As a toy rolls, this piece turns with the front axle and lifts a stamping arm once a turn, then lets it fall by its own weight. All positions are from the axle's centreline and the toy's mid-plane. Two half-axles enter from the sides, 15.2 mm over four lobes, with grooves of 1.8 mm radius centred 7.07 mm out, which widen to 2.1 mm radius over the last 9 mm at each end; the piece turns between walls 20 mm either side and must locate the axle there. The arm pivots 40 mm behind and 40 mm above. Its shoe is an arc of 45 mm radius, centred 20.6 mm along the arm and 28.1 mm below the pivot, and reaches 18.5 mm to each side; the arm itself fills the middle 20 mm. It must rise to about 32° and drop freely to −8.8°. The arm's moment is 70 N·mm, rolling goes both ways, and another piece hangs 34 mm above the axle. 50,000 a year.

A round lobe suits rolling both ways, since it has no step to catch on. With a radius of 21.5 mm, 11 mm off centre, it lifts the arm to 32°. At its low side it would allow −11°, so it doesn't hold the arm up at −8.8°: the floor takes the blow, and the lobe then leaves the shoe. The lobe's far side reaches 32.5 mm, inside the 34 mm. Its near side, at 10.5 mm, just covers the 20 mm sleeve.

The shoe's leverage is at least 22 mm, so the lobe carries 70 / 22 = 3.2 N, and the axle needs at most 3.2 × 11 = 35 N·mm before friction.

The lobe is 6 mm wide and sits 11.5 to 17.5 mm from the mid-plane, beside the arm. The sleeve, 39 mm long, has 1 mm of play between the walls and locates the axle.

It is one ABS injection moulding. The lobe is dished and ribbed to keep the walls even. Each end has a keyed seat, with a stop between them.

The model, in build123d:

```python
"""Cam. A sleeve along Z with a dished lobe at its lower end; the lobe points along X."""

from math import cos, radians, sin, sqrt, tan
from build123d import *

PITCH = 40
GRIP_LAND = 2.6  # length of a hole's straight land
GRIP_RIB_W = 1.2
LEAD_IN = 0.6
BREAK = 0.3  # a broken edge
WALL = 1.8
DRAFT = 0.7
SLANT = tan(radians(DRAFT))
FIT_DRAFT = 0.6  # on ribs that grip
FIT_PLAY = 0.1  # all round a piece that another only locates
LOBE_W = 6.4
GROOVE_R = 1.8
GROOVE_AT = (LOBE_W / 2 + GROOVE_R) * sqrt(2)  # axis to the centre of a groove's round
HUB_KEY_GRIP, SLEEVE_KEY_GRIP = 0.15, 0.2  # on each of the two keys that press; a sleeve's land lies in the groove's run-out
KEY_PLAY = 0.3  # on the other two
SLEEVE_D, SLEEVE_L, SLEEVE_BORE = 20, 39, 16.4
SLEEVE_STOP, SLEEVE_STOP_BORE = 2, 8
CAM_R, CAM_THROW = 21.5, 11
CAM_W, CAM_INSET = 6, 2  # the lobe runs beside the lever, so far from the sleeve's end
CAM_PHASE = 115  # from a key
CAM_SPOKES = (-45, 0, 45)
CAM_HEEL = -5  # behind this, lobe and sleeve are one


def polar(r, angle):
    return r * cos(radians(angle)), r * sin(radians(angle))


UP = (Align.CENTER, Align.CENTER, Align.MIN)


def profile(points, plane=Plane.XZ):
    """A closed outline through the points (u, v); a third number rounds that corner."""
    with BuildSketch() as sketch:
        with BuildLine():
            Polyline(*[p[:2] for p in points], close=True)
        make_face()
        for u, v, *radius in points:
            if radius:
                fillet(sketch.vertices().sort_by_distance((u, v, 0))[0], radius[0])
    return plane * sketch.sketch


def turned(points):
    """The profile (radius, height) revolved about Z."""
    with BuildPart() as body:
        revolve(profile(points), Axis.Z)
    return body.part


def rib_walls(angles, start, end, width=GRIP_RIB_W):
    """Walls from the Z axis outward, with draft from the height start to end; a core through their middle leaves ribs."""
    first, last = width / 2, width / 2 + abs(end - start) * SLANT
    section = profile([(-first, start), (first, start), (last, end), (-last, end)], Plane.YZ)
    with BuildPart() as walls:
        for angle in angles:
            extrude(section.rotate(Axis.Z, angle), PITCH, dir=polar(1, angle))
    return walls.part


def axle_key(d, depth, r, draft):
    """A rib from the wall of a bore d into an axle's groove; it grows to a land whose tip has the radius r."""
    with BuildSketch(Plane.XY.offset(depth - GRIP_LAND)) as section:
        SlotCenterPoint((d / 2 + 1, 0), (GROOVE_AT, 0), 2 * r)
    with BuildPart() as rib:
        extrude(section.sketch, GRIP_LAND)
        extrude(section.sketch, GRIP_LAND - depth, taper=draft)
        chamfer(rib.edges().group_by(Axis.Z)[0], BREAK)
    return rib.part


def keyed_bore(d, depth, key_draft=DRAFT, grip=HUB_KEY_GRIP):
    """Cutter for an axle's seat from z = 0 up: four ribs key into the axle's grooves, the two on the X axis press, and the others leave it room to bulge."""
    with BuildPart() as cutter:
        Cone(d / 2, d / 2 - depth * SLANT, depth, align=UP, rotation=(0, 0, 45))
        with PolarLocations(0, 2):
            add(axle_key(d, depth, GROOVE_R + grip, key_draft), mode=Mode.SUBTRACT)
        with PolarLocations(0, 2, start_angle=90):
            add(axle_key(d, depth, GROOVE_R - KEY_PLAY, key_draft), mode=Mode.SUBTRACT)
    return cutter.part


def from_top(height):
    """Turns a cutter over, so that it enters at that height."""
    return Location((0, 0, height), (180, 0, 0))


def drafted(outline, height, edge):
    """The outline raised with draft, its top edge rounded."""
    with BuildPart() as body:
        extrude(outline, height, dir=(0, 0, 1), taper=DRAFT)
        fillet(body.edges().group_by(Axis.Z)[-1], edge)
    return body.part


def axle_seats():
    """Cutter for a sleeve along Z: a keyed seat from each end, and a stop between them. The keys have little draft, so that the axles don't rock."""
    end = SLEEVE_L / 2
    with BuildPart() as seats:
        with Locations((0, 0, -end), from_top(end)):
            add(keyed_bore(SLEEVE_BORE, end - SLEEVE_STOP / 2, FIT_DRAFT, SLEEVE_KEY_GRIP))
        Cylinder(SLEEVE_STOP_BORE / 2, SLEEVE_STOP)
    return seats.part


r, end = SLEEVE_D / 2, SLEEVE_L / 2
face = CAM_INSET - end
with BuildSketch() as lobe:
    with Locations((CAM_THROW, 0)):
        Circle(CAM_R)
with BuildPart() as dish:
    with BuildSketch():
        offset(lobe.sketch, -WALL)
        Circle(r + FIT_PLAY, mode=Mode.SUBTRACT)
        split(bisect_by=Plane.YZ.offset(CAM_HEEL))
    extrude(amount=CAM_W - WALL, taper=DRAFT)
    add(rib_walls(CAM_SPOKES, 0, CAM_W), mode=Mode.SUBTRACT)
with BuildPart() as cam:
    add(turned([(0, -end), (r, -end, LEAD_IN), (r + FIT_PLAY, face), (r + FIT_PLAY, face + CAM_W), (r - end * SLANT, end, LEAD_IN), (0, end)]))
    with Locations((0, 0, face)):
        add(drafted(lobe.sketch, CAM_W, BREAK))
        add(dish.part, mode=Mode.SUBTRACT)
    add(axle_seats().rotate(Axis.Z, CAM_PHASE), mode=Mode.SUBTRACT)

result = cam.part
```
